At the end of a roller conveyor, timber packs run against an upright stop plate. Design the cross member that carries this plate between the conveyor's two sides.

Datum: the near side's inner face; heights from the floor.
- The far side's inner face is at 1,160 mm. The ends are welded to both sides, which reach from 60 to 260 mm.
- The stop plate is welded to the front, from 560 to 900 mm, and stands up to 450 mm.
- The conveyor frame ends 55 mm behind the front face.
- A pack switch sits on the front at 950 mm and 120 mm up, with two M5 screws 30 mm apart, one above the other.
- Load: 3 kN backward, spread from 306 to 450 mm up. That is where the rollers slip under a 1 tonne pack.
- 12 a year.

The pack pushes high above the member, so it is twisted as well as bent. A closed tube handles both. I use S235 tube, 50 mm deep by 100 mm high with a 5 mm wall, centred 120 mm above the floor. It stays within the 55 mm behind the front face and gives the stop plate 100 mm of height to weld to.

The push acts 730 mm from the near end. Bending is 3 kN x 0.73 x 0.43 / 1.16 = 0.81 kNm, about 40 MPa. The push acts 258 mm above the tube's centre on average, which makes 0.77 kNm of torque. The shorter far part takes 63 % of it: 490,000 / (2 x 4,275 x 5) = 11 MPa.

The switch's M5 threads are tapped into the front wall, 15 mm above and below the centre line. The tube is sawn to 1,160 mm and drilled in a jig before welding.

The part in FreeCAD (millimetres):

```python
"""Stop tie. The near side's inner face is at y = 480; z counts from the tube's centre, 120 above the floor; the front faces -x."""

import FreeCAD as App
import Part
from FreeCAD import Vector

RIGHT = Vector(1, 0, 0)


def grid(xs, ys, zs):
    return [Vector(x, y, z) for x in xs for y in ys for z in zs]


def pair(half, middle=0):
    return (middle - half, middle + half)


SWITCH_PITCH = 30
CONVEYOR_NEAR = 455
CONVEYOR_FAR = 1665
CONVEYOR_W = 50
STOP_TIE_W = 50
STOP_TIE_H = 100
STOP_TIE_WALL = 5
PACK_SWITCH_Y = 1430


def rods(d, way, points, length):
    """A cylinder from each point along way."""
    return [Part.makeCylinder(d / 2, length, point, way) for point in points]


def holes(shape, d, way, points, depth):
    return shape.cut(rods(d, way, points, depth))


def rounded_bar(y, length, w, h, r):
    """A bar along y, centred on x and z, with its long edges rounded."""
    bar = Part.makeBox(w, length, h, Vector(-w / 2, y, -h / 2))
    return bar.makeFillet(r, [e for e in bar.Edges if e.BoundBox.YLength > length / 2])


def hollow_section(y, length, w, h, wall):
    """Cold-formed hollow section to EN 10219."""
    outer = rounded_bar(y, length, w, h, 2 * wall)
    inner = rounded_bar(y, length, w - 2 * wall, h - 2 * wall, wall)
    return outer.cut(inner)


ROLLER_SPAN = (CONVEYOR_NEAR + CONVEYOR_W / 2, CONVEYOR_FAR - CONVEYOR_W / 2)

tie = hollow_section(ROLLER_SPAN[0], ROLLER_SPAN[1] - ROLLER_SPAN[0], STOP_TIE_W, STOP_TIE_H, STOP_TIE_WALL)
tie = holes(tie, 5, RIGHT, grid([-STOP_TIE_W / 2], [PACK_SWITCH_Y], pair(SWITCH_PITCH / 2)), STOP_TIE_WALL)

result = tie
Part.show(result)
```
